Customers lay an air hose or lead, up to 4 mm thick, in a groove round our robot gripper. Something has to stop it from lifting out at one side, and it must go in without tools.

The gripper has a flat, 32 mm from its axis and 16 mm wide, with one radial M4 thread, 8.5 mm deep. Call that thread's height z = 0, with z toward the robot. The flat's disc runs from z = -5 to 7. Above it the body narrows: 56 mm in diameter at z = 9 to 11, and 42 mm at z = 14. There the groove begins, 30 mm in diameter, up to a 63 mm flange at z = 21. Four M2.5 cap screw heads on that flange, 29 mm from the axis, stand 2.5 mm into the groove, the nearest 20° round from the thread. Allow for a snagged hose that pulls outward with 50 N. One per gripper, 300 a year.

One screw and one flat suggest a simple hook, profiled from 6061 flat bar and faced to 10 mm width, which fits the 16 mm flat.

The shank is 9 mm thick and lies on the flat. At its upper end a nose reaches 4 mm further in, to 28 mm from the axis, and passes the 56 mm shoulder with 0.5 mm to spare. The nose runs on to z = 20, and so overlaps the groove by 6 mm. If it ended at z = 16, 5 mm short of the flange, a 4 mm hose would slip in by hand, but out as easily: against the flange it lies at z = 17 to 21, 1 mm clear of such a nose. At z = 20 the nose leaves 1 mm to the flange, too little for the hose to lift out, and 2.7 mm to the nearest screw head. The hose's free end is pushed through behind the nose by hand. The groove is 7 mm wide, so a lead with a thicker plug is threaded before the plug is fitted.

A 50 N pull at the nose's end bends the shank with 50 × 20 = 1000 N mm. Beside the 4.5 mm screw hole the section has 5.5 × 9² / 6 = 74 mm³, so the stress is about 16 MPa, with the dimples in the sides counted, still little for 6061. The inner corner has a 1.6 mm radius. An M4x16 puts 7 mm into the thread. Each side has a small dimple.

The part in FreeCAD (millimetres):

```python
"""Coupling lug. A hook on the coupling's side, which keeps a tool's hose or lead.

The gripper's axis is x = y = 0. Here z points away from the robot, and the M4 thread lies at z = 127.
"""

import FreeCAD as App
import Part
from FreeCAD import Vector

DISC_END = 132
LUG_FLAT = 32
LUG_W = 10
LUG_Z = 127
Y = Vector(0, 1, 0)


def clearance(thread):
    return {2: 2.4, 2.5: 2.9, 3: 3.4, 4: 4.5, 5: 5.5, 6: 6.6, 8: 9, 10: 11}[thread]


LUG_BACK = 41
# The nose ends 1 mm short of the flange at z = 106, so that no hose slips out
LUG_OUTLINE = [(LUG_FLAT, DISC_END + 1), (LUG_FLAT, 115.5), (28, 115.5), (28, 107), (LUG_BACK - 2, 107), (LUG_BACK, 109), (LUG_BACK, DISC_END + 1)]
LUG_HOLE = Part.makeCylinder(clearance(4) / 2, LUG_BACK - LUG_FLAT + 2, Vector(LUG_FLAT - 1, 0, LUG_Z), Vector(1, 0, 0))
LUG_DIMPLES = [Part.makeCylinder(3 / 2, 1.5 + 0.5, Vector(LUG_FLAT + 3, side * (LUG_W / 2 - 1.5), LUG_Z + 1), Y * side) for side in (1, -1)]


def lug_outline():
    points = [Vector(x, -LUG_W / 2, z) for x, z in LUG_OUTLINE]
    return Part.Face(Part.makePolygon(points + points[:1]))


lug = lug_outline().extrude(Y * LUG_W)
corner = Vector(LUG_OUTLINE[1][0], 0, LUG_OUTLINE[1][1])
lug = lug.makeFillet(1.6, [e for e in lug.Edges if e.CenterOfMass.distanceToPoint(corner) < 0.01])
lug = lug.cut([LUG_HOLE, *LUG_DIMPLES])

result = lug
Part.show(result)
```
